- First shaft of a drill's feed gearing. A large gear on it is driven from the spindle, and the shaft passes the motion on at a third of its speed.
- Heights count from the lower bearing's lower face; the shaft is vertical.
- Bearings: 6002 at 0 to 9 and at 222 to 231.
- Large gear: 56 teeth, bore 18 mm. Its 30 mm hub starts at 192 and its teeth end at 214. A 4 mm spring pin crosses the hub at 198. It is fitted from above.
- Driven gear: 51 teeth, module 1.75, at 174 to 184, on a parallel shaft 59.5 mm away.
- The drill's quill slides past, its flat rack side 26 mm from this shaft's axis.
- Speed: up to 840 rpm.
- Torque: at most 5 N m; an overload clutch further on limits it.
- Greased; 300 a year.

A third of the speed into 51 teeth asks for a pinion of 17. At module 1.75 its root is only 25.4 mm across. On an 18 mm shaft a separate pinion would have 3.7 mm of wall, and a pin would need a hub as well. I therefore cut the pinion into the shaft, which is turned between centres from C45.

The pinion is 12 mm wide for a 10 mm gear. The spare millimetre on each side takes up differences in height between the two shafts. Its tips reach 16.6 mm from the axis, so they pass the quill with 9 mm to spare.

Below 192 mm the shaft is 19 mm thick, above it 18. The large gear slides on from the top and its hub comes to rest on this small shoulder, which sets its height while the 4 mm pin is driven. The pin then carries the torque.

Both ends are 15 mm seats, 0.012 mm oversize, so the bearings' inner rings turn with the shaft.

The part in CadQuery (millimetres):

```python
"""Take off shaft. The lower bearing's lower face, from which the brief counts heights, lies at z = 162."""

from math import acos, cos, degrees, pi, radians, sin, tan
import cadquery as cq


def polar(r, angle):
    return r * cos(radians(angle)), r * sin(radians(angle))


TIGHT = 0.03
SEAT = 0.012
BACKLASH = 0.1
CROSS_PIN = 4
BEARINGS = {"6002": (15, 32, 9)}
SHELF = 171
FEED_M, FEED_FACE = 1.75, 10
FEED_STEP = (17, 51)
FEED_LOW = SHELF - 9
FEED_HIGH = 384
STEP_Z = 336
TAKE_OFF_Z = 366
FEED_BORE = 18


def involute(m, teeth, backlash, tip):
    """The root radius of teeth of 20 degrees, and three points of a flank: radius, and angle from the tooth's middle."""
    pressure, pitch = radians(20), m * teeth / 2
    base, root = pitch * cos(pressure), pitch - m * 1.25
    at_base = (m * pi / 2 - backlash) / (2 * pitch) + tan(pressure) - pressure
    start = max(base, root)
    flank = [(r, degrees(at_base - tan(acos(base / r)) + acos(base / r))) for r in (start, 0.55 * start + 0.45 * tip, tip)]
    return root, flank


def teeth_on(m, teeth, z0, z1):
    """Involute teeth, 2.25 modules deep; the middle of one lies on the x axis."""
    root, flank = involute(m, teeth, BACKLASH, m * teeth / 2 + m)
    foot = flank[0][1]
    gear = cq.Workplane("XY", origin=(0, 0, z0)).moveTo(*polar(root, -foot))
    for k in range(teeth):
        middle = k * 360 / teeth
        rising, falling = ([polar(r, middle + side * a) for r, a in flank] for side in (-1, 1))
        gear = (
            gear.lineTo(*rising[0])
            .threePointArc(rising[1], rising[2])
            .lineTo(*falling[2])
            .threePointArc(falling[1], falling[0])
            .lineTo(*polar(root, middle + foot))
        )
        if k < teeth - 1:
            gear = gear.lineTo(*polar(root, middle + 360 / teeth - foot))
    return gear.close().extrude(z1 - z0)


seat = BEARINGS["6002"][0] + SEAT

# A shaft between two 6002 bearings
shaft = (
    cq.Workplane("XY", origin=(0, 0, FEED_LOW))
    .circle(seat / 2)
    .extrude(SHELF - FEED_LOW)
    .faces(">Z")
    .workplane()
    .circle(19 / 2)
    .extrude(TAKE_OFF_Z - 12 - SHELF)
    .faces(">Z")
    .workplane()
    .circle((FEED_BORE - TIGHT) / 2)
    .extrude(FEED_HIGH - (TAKE_OFF_Z - 12))
    .faces(">Z")
    .workplane()
    .circle(seat / 2)
    .extrude(BEARINGS["6002"][2])
    .faces("<Z or >Z")
    .edges()
    .chamfer(0.5)
)

# The hole for its gear's pin
pin = cq.Workplane("YZ", origin=(0, 0, TAKE_OFF_Z - 6)).circle(CROSS_PIN / 2).extrude(12, both=True)

result = shaft.cut(pin).union(teeth_on(FEED_M, FEED_STEP[0], STEP_Z - 1, STEP_Z + FEED_FACE + 1))
```
